A toy launcher shoots this missile, and children will step on it and lose it. Measure along the barrel from the muzzle's face, inwards positive.

- Barrel: bore 4.5 mm. On the side opposite the trigger, a flat in it lies 1.75 mm from the axis, from 4 mm inwards.
- A spring plunger pushes on the missile's end with up to 4 N. Cocked, its face stands at 39.5 mm, and it follows for 7.5 mm.
- The trigger's tooth, 2.4 mm wide, holds the missile from one side. It reaches to 1.45 mm from the axis at 11.1 to 11.9 mm, and its rear face is raked by about 19 degrees.
- The missile must not fit the small-parts cylinder of ISO 8124-1, whose diagonal is 65.3 mm. Its nose radius is at least 2 mm.
- One missile must fit the left and the right launcher.
- 200,000 a year.

The shaft already takes 39.5 mm, up to the plunger. Another 27.2 mm in front of the muzzle, 0.5 mm of shaft and a 26.7 mm body, brings the length to 66.7 mm, longer than the cylinder's diagonal. The nose is rounded to 2 mm.

Polypropylene bends underfoot where a stiffer plastic would crack, and it is light. The shaft is 4.2 mm thick. A flat 1.6 mm from its axis keys it in the barrel, so the notch always faces the trigger, and the notch is needed on one side only. That leaves 3.0 mm of thickness at the notch. The notch's rear flank is raked like the tooth, so the two bear face to face and the push doesn't wedge the tooth out. The shaft's end tapers to 2 mm and lifts the tooth on loading.

The 6.4 mm body would sink if solid, so it is cored from one side. The mould opens through the two upright fins, without slides; the raked notch undercuts it by only 0.24 mm, which the soft plastic lets go.

The model, in build123d:

```python
"""Missile."""

import math
from build123d import *

def rect(u0, u1, v0, v1, *radius):
    return [(u0, v0, *radius), (u1, v0, *radius), (u1, v1, *radius), (u0, v1, *radius)]


DRAFT = 1.0
CORE_DRAFT = 0.6  # bosses, ribs and bores
MISSILE_L, MISSILE_D, SHAFT_D, SHAFT_L = 27.2, 6.4, 4.2, 39.5  # 66.7 in all, more than the 65.3 diagonal of the small-parts cylinder of ISO 8124-1
SHAFT_FLAT = 1.6
MISSILE_HEEL = -0.5  # it can be pushed so much further than the tooth holds it
MISSILE_FIN = [(-13.6, 2.6), (-1.3, 2.6), (-3, 5.8), (-9.2, 5.8)]
MISSILE_HOLLOW = [(-16.2, -2.1), (-16.2, 2.1), (-20.5, 1.9, 6), (-25, 0.5), (-25, -0.5), (-20.5, -1.9, 6)]
MISSILE_OUTER_FIN = [(3, -18), (4.8, -15.5), (4.8, MISSILE_HEEL), (3, MISSILE_HEEL)]
MISSILE_INNER_FIN = [(-2.9, -16), (-4.2, -14.5), (-4.2, MISSILE_HEEL), (-2.9, MISSILE_HEEL)]
NOTCH = [(2.1, 9), (1.4, 10), (1.4, 11.94), (2.1, 11.7)]  # on one side only; the raked flank keeps the tooth from riding out
ADD = Mode.ADD
CUT = Mode.SUBTRACT
WAY = {"x": Vector(1, 0, 0), "y": Vector(0, 1, 0), "z": Vector(0, 0, 1)}


def across(axis, level):
    return {"x": Plane.YZ.offset(level), "y": Plane.XZ.offset(-level), "z": Plane.XY.offset(level)}[axis]


def sketch(plane, outline):
    """A circle, or a polygon with its rounded corners."""
    with BuildSketch(plane, mode=Mode.PRIVATE) as drawn:
        if isinstance(outline, tuple):
            with Locations(outline[:2]):
                Circle(outline[2] / 2)
        else:
            Polygon(*[corner[:2] for corner in outline], align=None)
            for u, v, radius in (corner for corner in outline if len(corner) > 2):
                fillet(drawn.vertices().sort_by_distance((u, v, 0))[0], radius)
    return drawn.sketch


def prism(axis, outline, start, end, lean=0):
    """An extrusion from start to end along the axis, which narrows by the draft angle lean."""
    plane, way = across(axis, start), WAY[axis] * math.copysign(1, end - start)
    with BuildPart(mode=Mode.PRIVATE) as feature:
        extrude(sketch(plane, outline), abs(end - start), dir=way)
        if lean:
            draft([face for face in feature.faces() if abs(face.normal_at().dot(way)) < 0.5], Plane(plane.origin, z_dir=way), lean)
    return feature.part


def pad(axis, outline, start, end, lean=DRAFT, mode=ADD):
    add(prism(axis, outline, start, end, lean), mode=mode)


def pocket(axis, outline, mouth, floor, lean=CORE_DRAFT):
    pad(axis, outline, mouth, floor, lean, CUT)


def turned(outline, axis=Axis.Z, mode=ADD):
    """A body of revolution from its (radius, length) outline."""
    revolve(sketch(Plane.XZ if axis == Axis.Z else Plane.XY, outline), axis, mode=mode)


r, s = MISSILE_D / 2, SHAFT_D / 2
with BuildPart() as part:
    turned([(0, -MISSILE_L), (2, -MISSILE_L, 2), (r, -19, 25), (r, MISSILE_HEEL), (s, MISSILE_HEEL), (s, SHAFT_L - 2), (1, SHAFT_L), (0, SHAFT_L)], Axis.Y)
    pocket("z", NOTCH, -s, s, 0)
    pocket("z", [(-s, 0.5), (-SHAFT_FLAT, 1.5), (-SHAFT_FLAT, SHAFT_L), (-s, SHAFT_L)], -s, s, 0)
    for side in (1, -1):
        pad("x", [(y, side * z) for y, z in MISSILE_FIN], -0.65, 0.65, 0)
        pocket("x", rect(-15, -1.5, side * 0.5, side * 2.1), -4, 0.8)
    pocket("x", MISSILE_HOLLOW, -4, 0.6)
    pad("z", MISSILE_OUTER_FIN, -0.65, 0.65, 0)
    pad("z", MISSILE_INNER_FIN, -0.45, 0.45, 0)

result = part.part
```
